- Holds the two ball bearings on which a robot's neck turns.
- Bearings: 10 × 19 × 5 mm, shields 16.6 mm across. They must stay put under load from above and below.
- Datum: top face of the plate it stands on, on the neck's axis.
- Plate: 6.35 mm thick, with a 22.3 mm hole on the axis and M3 threads at ±13.47 mm in both directions. Nothing may protrude below it, because a servo coupling turns there.
- The neck's flange, 26 mm across, turns 8.6 mm above the datum.
- Other screws close by in the plate are flush; the nearest nuts begin 21.8 mm behind the axis.
- Worst load: 50 N down, 57 mm off the axis.
- Pan movement is slow, 60° each way, in dry rooms.
- 20 a year.

Height is scarce above the plate, so I use the plate's own thickness: the lower bearing sits in a spigot that goes down into the hole.

The block is milled from 6061. The spigot is 22 mm across and 5.65 mm deep, which stops 0.7 mm short of the plate's underside. Above the plate the body rises 6.35 mm and leaves 2.3 mm under the flange.

The bearings are pressed in from opposite ends, into 18.98 mm seats, against a 2 mm lip between them. The lip's bore is 17 mm, so it bears on the outer rings and misses the shields. Their centres are 7 mm apart, and the tipping load of 2.9 N m puts about 410 N on each, roughly half the static rating.

Four ears, 4 mm thick, fill the corners of a 34 mm square and carry the screws. Fillets of 3 mm run them into the 27 mm round body.

The part in FreeCAD (millimetres):

```python
"""Bearing block. Stands on z = 0. A bearing lies on each side of the lip, the lower one in a spigot that locates in the pan plate"""

import math
import FreeCAD as App
import Part
from FreeCAD import Vector

CORNER = 13.47  # outer holes, from the bore
THICK = 6.35
CLEAR = 3.4
PRESS = 0.02
EDGE_BREAK = 0.3
BLOCK, BLOCK_D, BLOCK_EAR, BLOCK_EAR_T, BLOCK_FILLET, BLOCK_LIP = 34, 27, 10.5, 4, 3, 17
PAN_BEARING = (10, 12.9, 19, 5, 16.6)  # two 6800: bore, inner ring, outside, width, shield
PAN_SEAT, LIP_T, BLOCK_SPIGOT = PAN_BEARING[2] - PRESS, 2, 22
BLOCK_DOWN = 2 * PAN_BEARING[3] + LIP_T - THICK


def arc(start, centre, end):
    """The shorter arc from start to end."""
    a, b = start - centre, end - centre
    middle = centre + (a + b).normalize() * a.Length
    return Part.Arc(start, middle, end).toShape()


def line(start, end):
    return Part.LineSegment(start, end).toShape()


def block_outline():
    r = 0.5
    outer = BLOCK / 2
    inner = outer - BLOCK_EAR
    # centre of the fillet between the round body and the side of an ear
    reach = BLOCK_D / 2 + BLOCK_FILLET
    cy = inner - BLOCK_FILLET
    cx = math.sqrt(reach**2 - cy**2)
    tx, ty = cx * BLOCK_D / 2 / reach, cy * BLOCK_D / 2 / reach

    quarter = [
        arc(Vector(tx, -ty, 0), Vector(0, 0, 0), Vector(tx, ty, 0)),
        arc(Vector(tx, ty, 0), Vector(cx, cy, 0), Vector(cx, inner, 0)),
        line(Vector(cx, inner, 0), Vector(outer - r, inner, 0)),
        arc(Vector(outer - r, inner, 0), Vector(outer - r, inner + r, 0), Vector(outer, inner + r, 0)),
        line(Vector(outer, inner + r, 0), Vector(outer, outer - r, 0)),
        arc(Vector(outer, outer - r, 0), Vector(outer - r, outer - r, 0), Vector(outer - r, outer, 0)),
        line(Vector(outer - r, outer, 0), Vector(inner + r, outer, 0)),
        arc(Vector(inner + r, outer, 0), Vector(inner + r, outer - r, 0), Vector(inner, outer - r, 0)),
        line(Vector(inner, outer - r, 0), Vector(inner, cx, 0)),
        arc(Vector(inner, cx, 0), Vector(cy, cx, 0), Vector(ty, tx, 0)),
    ]
    edges = [e.rotated(Vector(0, 0, 0), Vector(0, 0, 1), 90 * i) for i in range(4) for e in quarter]
    return Part.Face(Part.Wire(edges))


block = block_outline().extrude(Vector(0, 0, BLOCK_EAR_T))
block = block.fuse(Part.makeCylinder(BLOCK_D / 2, THICK))
block = block.fuse(Part.makeCylinder(BLOCK_SPIGOT / 2, BLOCK_DOWN, Vector(0, 0, -BLOCK_DOWN)))

# bearing seats, and the lip between them
for z in (THICK - PAN_BEARING[3], -BLOCK_DOWN):
    block = block.cut(Part.makeCylinder(PAN_SEAT / 2, PAN_BEARING[3], Vector(0, 0, z)))
block = block.cut(Part.makeCylinder(BLOCK_LIP / 2, BLOCK_DOWN + THICK, Vector(0, 0, -BLOCK_DOWN)))

for x in (-CORNER, CORNER):
    for y in (-CORNER, CORNER):
        block = block.cut(Part.makeCylinder(CLEAR / 2, BLOCK_EAR_T + 2, Vector(x, y, -1)))

# both rims of the spigot, and the mouth of the upper seat
ends = []
for e in block.Edges:
    if isinstance(e.Curve, Part.Circle):
        z = e.Curve.Center.z
        if abs(z + BLOCK_DOWN) < 0.001 or (abs(z - THICK) < 0.001 and abs(e.Curve.Radius - PAN_SEAT / 2) < 0.001):
            ends.append(e)
block = block.makeChamfer(EDGE_BREAK, ends)

result = block
Part.show(result)
```
